Inside a battery well, this piece joins the plus end of one AA cell to the minus end of its neighbour, 14.6 away, and carries 50 mA. Taking the point midway between the two cell axes as datum, the well's end wall has a slot 9.5 wide and 0.6 deep behind two lips on each axis; the lips begin 0.8 below the axes, the roof is 7.3 above them, and at the two middle cells the wall is cut away from 3 below. A coil spring, 5 outside and of 0.6 wire, is to be soldered on at the minus end, the plus end meets the cell's pip, and 15,000 are used a year in damp air.

Brass strip 0.5 thick conducts well, solders and blanks cleanly; nickel plating protects it from damp. At 15,000 a year a small stamping die pays.

There is a leaf 9.4 wide for each cell. Near the top it spreads to 10 over two barbs, which bite into the 9.5 slot, so no screw or glue is needed; above the barbs it narrows to lead in. The bridge between the leaves is 2 high and runs from 3 to 1 below the axes, so it passes under the lips and stays on the wall.

Each leaf has a dimple 0.5 high and 3.6 across its foot. At the minus end it centres the spring, whose inside is 3.8; at the plus end it meets the pip. Both leaves are alike, so the piece works either way round. Corners are rounded to 0.3.

CAD program (build123d, mm):

```python
"""Link contact."""

from build123d import *

UP = (Align.CENTER, Align.CENTER, Align.MIN)
ROOF_Z = 17.3
CELL_PITCH = 14.6
CELL_Z = 10
SCOOP_Z = 7
STRIP_T, STRIP_R, LEAF_W, LINK_W, BARB, TAG_W, TAG_L, TAG_HOLE = 0.5, 0.3, 9.4, 2, 0.3, 3, 3.3, 1
TAG_EYE = ROOF_Z + TAG_L - 1.3
DIMPLE_D, DIMPLE_H = 2.6, 0.5  # centres a spring, or meets a cell's plus pip


def contact_plan(cells):
    """Flat of a battery contact, with a barbed leaf for each cell and a tag if it is single: x = 0 lies between them, y = 0 on their axes."""
    half, low, top = LEAF_W / 2, SCOOP_Z - CELL_Z, ROOF_Z - CELL_Z
    side = [(half, top - 4), (half + BARB, top - 3), (half - BARB, top)]
    if cells == 1:
        right = [(half, low), *side, (TAG_W / 2, top), (TAG_W / 2, top + TAG_L)]
    else:
        right = [(CELL_PITCH / 2 + x, y) for x, y in [(half, low), *side, *[(-x, y) for x, y in side[::-1]], (-half, low + LINK_W)]]
    return right + [(-x, y) for x, y in right[::-1]]


def dimples(cells):
    return [(CELL_PITCH * (k - (cells - 1) / 2), 0) for k in range(cells)]


cells = 2

with BuildPart() as contact:
    with BuildSketch() as flat:
        Polygon(*contact_plan(cells), align=None)
        fillet(flat.vertices(), STRIP_R)
        if cells == 1:
            with Locations((0, TAG_EYE - CELL_Z)):
                Circle(TAG_HOLE / 2, mode=Mode.SUBTRACT)
    extrude(amount=STRIP_T)
    for z, mode in ((STRIP_T, Mode.ADD), (0, Mode.SUBTRACT)):
        with Locations(*[(x, y, z) for x, y in dimples(cells)]):
            Cone(DIMPLE_D / 2 + DIMPLE_H, DIMPLE_D / 2, DIMPLE_H, align=UP, mode=mode)

result = contact.part
```
